- When a mower's dozer blade meets the ground, a slotted bar on the frame holds it back by a pin. This piece fixes that pin to the blade's arm. Datum: the pin's axis.
- Pin: 10 mm shoulder screw, crossways.
- Arm: rectangular steel tube, 38.1 mm high, its top 30 mm below the pin. Its outer side face is free to weld on.
- Slotted bar: runs 6.8 mm outside the arm's face, with a shelf 31 mm above the pin.
- A 22 mm boss stands out of the arm, 56 mm behind and 49 mm below.
- Pull: 2.7 kN rearward.
- Mud and stones. 800 a year.

The bar leaves 6.8 mm beside the arm, and a 6.35 mm plate uses nearly all of it with 0.5 mm to spare. It is laser cut from S235 and welded flat against the arm's side.

The pull acts 30 mm above the arm, so the ear is bent like a short post. It is 48 mm wide at its foot and narrows to a round head. Level with the arm's top it is still 41 mm wide, and 2,660 × 30 / 1,760 mm³ gives 45 MPa.

The foot overlaps the arm's side by 19 mm, half the arm's height, which leaves room for welds along its edges. It ends well short of the boss.

The head reaches 14 mm above the pin, far below the shelf. Its hole is 10.2 mm, which lets the pin in freely and keeps its play to about 0.2 mm; unloaded, it can still rattle a little.

The part in CadQuery (millimetres):

```python
"""Stay ear."""

import cadquery as cq

HEAVY = 6.35
DOZER_PIVOT = (-468, 97)
STAY_SLOT = (-524, 146)


def make_stay_ear():
    low = DOZER_PIVOT[1] - STAY_SLOT[1]
    ear = (
        cq.Workplane("XZ")
        .polyline([(-22, low), (26, low), (12, 14), (-12, 14)])
        .close()
        .moveTo(0, 0)
        .circle(5.1)
        .extrude(HEAVY / 2, both=True)
    )
    ear = ear.edges("|Y").edges("<Z").fillet(3)
    ear = ear.edges("|Y").edges(">Z").fillet(12)
    return ear


result = make_stay_ear()
```
